A small arm on each end of a tilting camera's axle. The right one is driven by a wire link; the left one limits the travel. Datum: the tilt axis, camera level.

- Axle end: a square 2.1 across and 1.4 long, sides level and plumb.
- Link: 0.8 mm steel wire, parallel to the axle. The servo's horn is 3.5 long, and the arm must match it.
- The right arm points 45° down and forward, the left one 45° down and back; both swing 90°.
- Stops for the left arm: level faces 3.98 above and below the axis, centred 2.47 behind it. It should touch them just past each end of travel.
- Load: 15 mN·m at stall, up to 6.1 N at the wire.
- It must stay on without a screw and run dry.
- 400,000 a year, two per product.

One moulding serves both sides. The square hole is turned 45° to the arm, so the arm takes its angle either way round. The cost is that it can also be pressed on a quarter turn wrong, and assembly needs a gauge.

Acetal runs dry on steel wire and is springy enough for a press fit: the hole is 2.02 across on a 2.1 square. The hub's radius of 2.4 leaves about 1 mm outside the corners of the square.

The wire's hole is 0.85, 3.5 from the axis. At stall the wire presses with 6.1/(0.8 x 1.4) = 5.4 MPa, which is light for acetal. The arm's end has a radius of 1.3, which leaves 0.2 to the stop at each end of travel, or about 5° of overrun.

At 1.4 thick the crank is as long as the square. It is a flat plate, gated on the hub.

The part in CadQuery (millimetres):

```python
"""Tilt crank, drawn lying flat: the tilt axis is z, and the arm points along +x."""

import math
import cadquery as cq

SQUARE = 2.1
CRANK_T = 1.4
CRANK_L = 3.5
CRANK_HUB_R = 2.4
CRANK_END_R = 1.3
CRANK_GRIP = 0.08
CRANK_ANGLE = -45  # under the level, with the camera level
LINK_HOLE_D = 0.85


def polar(centre, radius, degrees):
    return (centre[0] + radius * math.cos(math.radians(degrees)), centre[1] + radius * math.sin(math.radians(degrees)))


def arm():
    """The crank's arm, with the hole for the wire."""
    lean = math.degrees(math.acos((CRANK_HUB_R - CRANK_END_R) / CRANK_L))
    hub, end = [[polar(centre, radius, way * lean) for way in (1, -1)] for centre, radius in (((0, 0), CRANK_HUB_R), ((CRANK_L, 0), CRANK_END_R))]
    return (
        cq.Workplane("XY")
        .moveTo(*hub[0])
        .threePointArc((-CRANK_HUB_R, 0), hub[1])
        .lineTo(*end[1])
        .threePointArc((CRANK_L + CRANK_END_R, 0), end[0])
        .close()
        .moveTo(CRANK_L, 0)
        .circle(LINK_HOLE_D / 2)
        .extrude(CRANK_T)
    )


square = (
    cq.Workplane("XY")
    .rect(SQUARE - CRANK_GRIP, SQUARE - CRANK_GRIP)
    .extrude(CRANK_T)
    .rotate((0, 0, 0), (0, 0, 1), -CRANK_ANGLE)
)
crank = arm().cut(square)

result = crank
```
